A bench jig has a short base plate in front and a control box behind it. Two of these pieces, side by side, join them and carry the box level with the top of the plate. Datum: y = 0 at the box's front wall, rearward positive; z = 0 at the plate's top.
- Base plate: 10 thick, rear edge at y = -15. Countersunk M5 x 20 screws come down through it at y = -77.5 and -22.
- Box: its floor rests at z = 0, from y = 0 to 135. M6 screws come down from inside at y = 25 and 98.
- Rear levelling foot: M8 stud from below at y = 122. The bench is at z = -32.
- Load: half of a 6.5 kg box, centred near y = 70, also when the jig is lifted by its base plate.
- Dry, indoors. 20 a year.

The piece has to pass under the plate and then come up to its top face, so it is a cranked bar. The low half lies at z = -20 to -10, the high half at -10 to 0, and they overlap for 20 mm. It is milled from 6061 bar 20 x 20, with one shoulder from each side, then anodised.

Each half is 10 thick for the sake of the threads: M8 for the foot, M6 for the box and M5 for the plate all go right through. Strength is not the limit. Lifted by the plate, 32 N acts 92 mm behind the rear M5 screw. That is 2.9 Nm on a net section of 15 x 10, or 12 MPa.

The high half starts at y = -14, which leaves 1 mm to the plate's rear edge, so the screws alone set its place.

The model, in CadQuery:

```python
"""Bearer. A cranked bar: its low end goes under the base plate, its high end carries the box level with the deck."""

import cadquery as cq

LEAD_IN = 0.3
BASE_T = 10
BEARER_W = 20
BEARER_FRONT, BEARER_STEP, BEARER_KNEE, BEARER_REAR = -88, -14, 6, 134
BEARER_SCREW_Y = (-77.5, -22)
BOX_BOLT_Y = (25, 98)
REAR_FOOT_Y = 122


def hole(body, d, ys, z):
    """Through holes with a lead-in at their mouths, down from height z."""
    return (
        body.copyWorkplane(cq.Workplane("XY", origin=(0, 0, z)))
        .pushPoints([(0, y) for y in ys])
        .cskHole(d, d + 2 * LEAD_IN, 90)
    )


bar = (
    cq.Workplane("YZ")
    .polyline([
        (BEARER_FRONT, -2 * BASE_T),
        (BEARER_KNEE, -2 * BASE_T),
        (BEARER_KNEE, -BASE_T),
        (BEARER_REAR, -BASE_T),
        (BEARER_REAR, 0),
        (BEARER_STEP, 0),
        (BEARER_STEP, -BASE_T),
        (BEARER_FRONT, -BASE_T),
    ])
    .close()
    .extrude(BEARER_W / 2, both=True)
)
bar = hole(bar, 5, BEARER_SCREW_Y, -BASE_T)
bar = hole(bar, 6, BOX_BOLT_Y, 0)
bar = hole(bar, 8, [REAR_FOOT_Y], 0)

result = bar
```
